This is the removable end cover of a robot's wrist joint, opened by technicians to reach the electronics. z runs along the joint's axis from its output face; x points to the side where the next link is attached.

- It is joined for good to a trim ring whose top face slopes from z = 68 mm at x = −45 to z = 99.5 mm at x = 45.5.
- The ring's outline there: half width 44 mm at x = 0, 40 mm at x = 20 and 26.7 mm at x = 35, closing at x = 43.3. Behind the axis it is round, with a radius of 44 to 44.6 mm. The cover continues this outline.
- Four ribs on the ring stand 2 mm into the cover, at 36, 144, 216 and 324°. Their outer faces lie 2.5 mm inside the outline at the back pair and 3 mm inside it at the front pair.
- Four posts with M3 threads end at z = 98.7 mm, on a radius of 34 mm at 60, 120, 240 and 300°.
- The tallest part inside moves up and down, and reaches z = 100 mm.
- People may be touched by it, so no sharp edges or standing screw heads.
- IP54, 0 to 50 °C, 3,000 a year.

At 3,000 a year, a thin shell with bosses is a job for injection moulding. PC-ABS takes knocks and bonds well to the ring.

The wall is 2.2 mm, and grows to 2.8 mm near the ring on both sides of the front. This leaves 0.2 mm to the tops of the ring's ribs, so they centre the cover while the adhesive sets. The sides lean in all the way up, to a radius of 43 mm at the top, and that lean serves as draft. The top lies at z = 104 mm, which leaves 1.8 mm inside over the tallest part, and its edge is rounded to 4 mm.

Four bosses reach down to the posts, so tightening the screws loads solid plastic 2 mm thick and doesn't bend the roof. Each screw sits in a 6 mm well, 3.3 mm deep. A 3 mm high M3 head lies just below the surface there, and the well's flat floor gives a sealing screw its seat.

CAD program (CadQuery, mm):

```python
"""Wrist cap."""

import math
import cadquery as cq

SCREW_CLEARANCE = 3.4
CAP_WALL = 2.2
PLATE = 1.5
BOARD = 1.6
LOW_POST = 18
MID_POST = 7
READER_Z = PLATE + LOW_POST
BOARD_Z = READER_Z + BOARD + MID_POST

seam_r, belly_r, crown_r, belly_z, top, edge_r = 43, 45, 43, 38, 104, 4
port_z, port_x, trim = 52.5, 45.5, (68, 99.5)
gear_h, carrier, stack, coil_h = 24, 4, 10, 4.5
post_circle, post_angle, cap_post = 34, 60, 17

seat = gear_h + carrier
stack_z = seat + 1 + coil_h
posts_z = stack_z + stack + coil_h + 4
cap_seat = posts_z + BOARD_Z + BOARD + cap_post


def polar(r, angle):
    return (r * math.cos(math.radians(angle)), r * math.sin(math.radians(angle)))


def spaced(count, start=0):
    return [start + 360 * k / count for k in range(count)]


def skin_radius(z):
    if z < belly_z:
        return belly_r - (belly_r - seam_r) * (1 - z / belly_z) ** 2
    return belly_r - (belly_r - crown_r) * ((z - belly_z) / (top - belly_z)) ** 2


def skin_section(z, wall):
    """A half circle behind; in front a half oval, drawn out so far that the skin flows into the round port."""
    r, face = skin_radius(z) - wall, port_x - wall
    k = (max(r ** 2 - (seam_r - wall) ** 2, 0.08 * r ** 2) + (z - port_z) ** 2) / face ** 2
    k /= (1 + k ** 24) ** (1 / 24)

    def blunt(x):
        return (1 - k) * (x / face / 1.5) ** 12  # closes the oval beyond the port's face

    def outside(x, y):
        if x > 0:
            return y ** 2 + k * x ** 2 + r ** 2 * (blunt(x) - blunt(face) * (x / face) ** 2) > r ** 2
        return y ** 2 + x ** 2 > r ** 2

    points = []
    for angle in spaced(60, 216):
        low, high = 0, 20000
        while low < high:
            n = (low + high) // 2
            if outside(*polar(n / 100 + 0.005, angle)):
                high = n
            else:
                low = n + 1
        points.append(cq.Vector(*polar(low / 100, angle), z))
    return points


def lofted(sections):
    """A smooth solid through flat, closed rows of points."""
    side = cq.Face.makeSplineApprox([[*row, row[0]] for row in sections], tol=0.02, minDeg=3, maxDeg=3)
    ends = [cq.Face.makeFromWires(cq.Wire.assembleEdges([edge])) for edge in side.Edges() if edge.IsClosed()]
    return cq.Solid.makeSolid(cq.Shell.makeShell([side, *ends]))


posts = [polar(post_circle, a) for a in (post_angle, 180 - post_angle, 180 + post_angle, -post_angle)]


def cap_form(wall):
    """The cap's outside with its four screw wells, or the room inside it round their bosses."""
    body = lofted([skin_section(-4 + (top + 8) * n / 32, wall) for n in range(33)])
    limits = (
        cq.Workplane("XY")
        .box(200, 200, top - wall, centered=(True, True, False))
        .translate((port_x - wall - 100, 0, 0))
    )
    floor, r = (cap_seat, 4.5) if wall else (cap_seat + 2, 3)
    cone = cq.Solid.makeCone(r, r + 0.3, 10)
    wells = (
        cq.Workplane("XY", origin=(0, 0, floor))
        .pushPoints(posts)
        .eachpoint(lambda loc: cone.moved(loc), True)
    )
    return (
        cq.Workplane(obj=body)
        .intersect(limits)
        .faces(">Z").edges().fillet(edge_r - wall)
        .cut(wells)
    )


# The plane through a height at the back of the joint and a height at its port
along = cq.Vector(port_x + belly_r, 0, trim[1] - trim[0]).normalized()
slant = cq.Plane(origin=(-belly_r, 0, trim[0]), xDir=along, normal=(-along.z, 0, along.x))
above = cq.Workplane(slant).rect(300, 300).extrude(150)

holes = (
    cq.Workplane("XY", origin=(0, 0, cap_seat))
    .pushPoints(posts)
    .circle(SCREW_CLEARANCE / 2)
    .extrude(3)
)

lid = cap_form(0.0).intersect(above).cut(cap_form(CAP_WALL)).cut(holes)

result = lid
```
